- It closes a parachute bay in a drone's belly, and is thrown open by the sprung pack.
- Datum: front edge of the opening, on the centreline, at the belly's outer face; y aft, z up into the bay.
- Opening: x ±50, y 0 to 162.5.
- Hinge: 3 mm pin at y 166, z −1.5. The frame's own knuckle fills the middle, x ±31.2.
- Latch: a flat arm, 6 mm wide, turns on an upright shaft at y −14. Its tip reaches y 9, and its top face is at z 13.8. It swings 80° aside to release, and must draw the door shut on its way back.
- Frame ledges at the front, outboard of x ±18, underside at z 3.5: the door stops on them when pushed in.
- Pack: 94 mm wide, y 23 to 161. It presses with 47 N.
- The door swings 195°; no line may catch on it.
- 200 a year.

Hook, hinge and stiffeners all belong to one thin plate, so the door is printed in PA12 and painted. The plate is 99 × 161.5 × 2.5 mm, with 0.5 mm of gap all round. It can be pushed in 1 mm before it meets the ledges.

At the front a hook 18 mm wide lies on top of the latch arm. It carries 47 × 74/159 = 22 N. Each side of it has a ramp, 1.6 mm high over 6 mm, so the returning arm runs underneath and pulls the door in. A cross wall 9 mm high spreads the hook's load to both sides.

Two stiffeners, 2 mm thick and up to 16 mm tall, stand along the edges and leave 95 mm for the pack. The bending is about 1.1 N m, or 6 MPa in the stiffeners alone. They slope at both ends so that no line catches.

Two 18 mm knuckles sit outboard of the frame's, with 3.3 mm holes that turn freely on the pin.

The model, in CadQuery:

```python
"""Parachute door. The brief's datum lies at x 0, y 20, z -176 here; the axes point the same way."""

import cadquery as cq

PLY = 3
REAR_BULKHEAD_Y = 184
HINGE_D = 3
SERVO_ARM = 20
SERVO_ARM_Z = 13.5
BELLY_Z = -176
DOOR_HALF, DOOR_Y, DOOR_T, DOOR_GAP = 50, (20, REAR_BULKHEAD_Y - PLY / 2), 2.5, 0.5
DOOR_RIB = (2, 16)
DOOR_TOP = BELLY_Z + DOOR_T
KNUCKLE_R = 3.5
KNUCKLE_W = 18
KNUCKLE_NECK = 4
DOOR_PIN_Y = DOOR_Y[1] + KNUCKLE_R
DOOR_PIN_Z = BELLY_Z - HINGE_D / 2
LATCH_Y = 6
LATCH_Z = -149.5
HOOK_W = 18
HOOK_RAMP = (6, 1.6)
LOW = (True, True, False)

front, rear, half = DOOR_Y[0] + DOOR_GAP, DOOR_Y[1] - DOOR_GAP, DOOR_HALF - DOOR_GAP
post, arm_top = LATCH_Y + SERVO_ARM + 3.6, LATCH_Z - SERVO_ARM_Z + 0.8

door = cq.Workplane("XY", origin=(0, (front + rear) / 2, BELLY_Z)).box(2 * half, rear - front, DOOR_T, centered=LOW)

# the hook that lies on the latch servo's arm
hook = (
    cq.Workplane("YZ")
    .polyline([(post, DOOR_TOP), (post + 9, DOOR_TOP), (post + 4, arm_top + 4), (post - 6, arm_top + 4), (post - 6, arm_top), (post, arm_top)])
    .close()
    .extrude(HOOK_W / 2, both=True)
)
run, rise = HOOK_RAMP
for hand in (1, -1):
    ramp = (
        cq.Workplane("XZ", origin=(0, post, 0))
        .polyline([(hand * (HOOK_W / 2 - x), arm_top + z) for x, z in ((run, 0), (0, 0), (0, rise))])
        .close()
        .extrude(6)
    )
    hook = hook.cut(ramp)
door = door.union(hook)

# carries the hook's load to the stiffeners
door = door.union(cq.Workplane("XY", origin=(0, post + 1.5, DOOR_TOP)).box(2 * half, 3, 9, centered=LOW))
# spans between the knuckles
door = door.union(cq.Workplane("XY", origin=(0, rear - 1.5 / 2, DOOR_TOP)).box(2 * half, 1.5, 6, centered=LOW))

for hand in (1, -1):
    # stiffeners, which slope at both ends so that no line catches
    stiffener = (
        cq.Workplane("YZ", origin=(hand * (half - DOOR_RIB[0] / 2), 0, 0))
        .polyline([(post, DOOR_TOP), (rear, DOOR_TOP), (rear, DOOR_TOP + 6), (rear - 55, DOOR_TOP + DOOR_RIB[1]), (post + 35, DOOR_TOP + DOOR_RIB[1]), (post, DOOR_TOP + 9)])
        .close()
        .extrude(DOOR_RIB[0] / 2, both=True)
    )
    door = door.union(stiffener)

for hand in (1, -1):
    knuckle = (
        cq.Workplane("YZ", origin=(hand * (half - KNUCKLE_W / 2), DOOR_PIN_Y, DOOR_PIN_Z))
        .circle(KNUCKLE_R)
        .extrude(KNUCKLE_W / 2, both=True)
        .moveTo(-10 / 2, BELLY_Z - DOOR_PIN_Z + KNUCKLE_NECK / 2)
        .rect(10, KNUCKLE_NECK)
        .extrude(KNUCKLE_W / 2, both=True)
        .moveTo(0, 0)
        .circle(HINGE_D / 2 + 0.15)
        .extrude(KNUCKLE_W / 2, both=True, combine="cut")
    )
    door = door.union(knuckle)

result = door
```
